The lower eye of a small shock absorber joins its rod to a suspension arm. Datum: the eye's centre, with Z up the rod.

The arm has a fork, 10 mm wide inside, that clamps a brass bush 4 mm across and 9.8 mm long with an M2.5 screw. The eye swings about 11° on that bush. The fork's inner corners begin to round 3.5 mm from the datum. The rod has an M2.5 x 0.45 thread from z = 2.5 to 7.7 and a shoulder at 8.9, which should seat on this part. A spring seat with a 3.2 mm bore rests on top at the same height and presses down with up to 29 N from the spring. The seat is also the shock's stop at the end of its stroke, so a hard landing passes through it into this part; the arm's fork is made to bear 700 N from the eye.

The shock also pulls lightly when the robot is lifted. It's used in grit, without grease. Quantity: 30,000 a year.

The spring's load is small and the eye must run dry on brass, which suits glass-filled PA6. In a landing with 700 N, the ring under the spring seat (18.4 mm²) bears 38 MPa, and the eye, less the rod's hole, 22 MPa on the bush (31.9 mm²). The material stands about 100 MPa when damp. It is moulded, parted through the middle of the eye.

The eye is 6.8 mm across, as the fork's corners begin 3.5 mm from its centre. It is 9.2 mm wide, 0.6 mm less than the bush, so the screw clamps the bush and leaves the eye free. The bore is 4.2 mm. Its outside tapers by 2° to each side of the parting plane.

A round shank, 5.8 mm across, rises to z = 8.9. There it meets the rod's shoulder and gives the spring seat a ring to rest on, outside its 3.2 mm bore. The hole is cored by a side pin and then tapped M2.5, with 5.2 mm of thread in use. The rod's tip stops 0.5 mm short of the bush, so it can't jam the eye.

CAD program (OpenSCAD, mm):

```openscad
// Rod end. About the lower eye, with Z pointing down, away from the rod: the brief's z = 8.9 is -8.9 here.

$fn = 96;

EAR_FORK = 10;
DRAFT = 1;
SHOCK_L = 69;
EYE_D = 6.8;
LOWER_EYE_W = EAR_FORK - 0.8;
BUSH_D = 4;
EYE_BORE = BUSH_D + 0.2;
SEAT_Z = 58.5;
SEAT_T = 1.6;
ROD_END_D = 5.8;
ROD_THREAD = 2.5;
ROD_END_Z = SEAT_Z + SEAT_T;

shank = SHOCK_L - ROD_END_Z;
eps = 0.01;

// Widest at the middle, drafted towards both faces
module eye() {
    w = LOWER_EYE_W / 2;
    r = EYE_D / 2;
    r_face = r - w * tan(2 * DRAFT);
    rotate([0, 90, 0])
        rotate_extrude()
            polygon([[0, -w], [r_face, -w], [r, 0], [r_face, w], [0, w]]);
}

difference() {
    union() {
        eye();
        translate([0, 0, -shank])
            cylinder(d = ROD_END_D, h = shank);
    }
    rotate([0, 90, 0])
        cylinder(d = EYE_BORE, h = LOWER_EYE_W + 2 * eps, center = true);
    translate([0, 0, -shank - eps])
        cylinder(d = ROD_THREAD, h = shank + eps); // M2.5
}
```
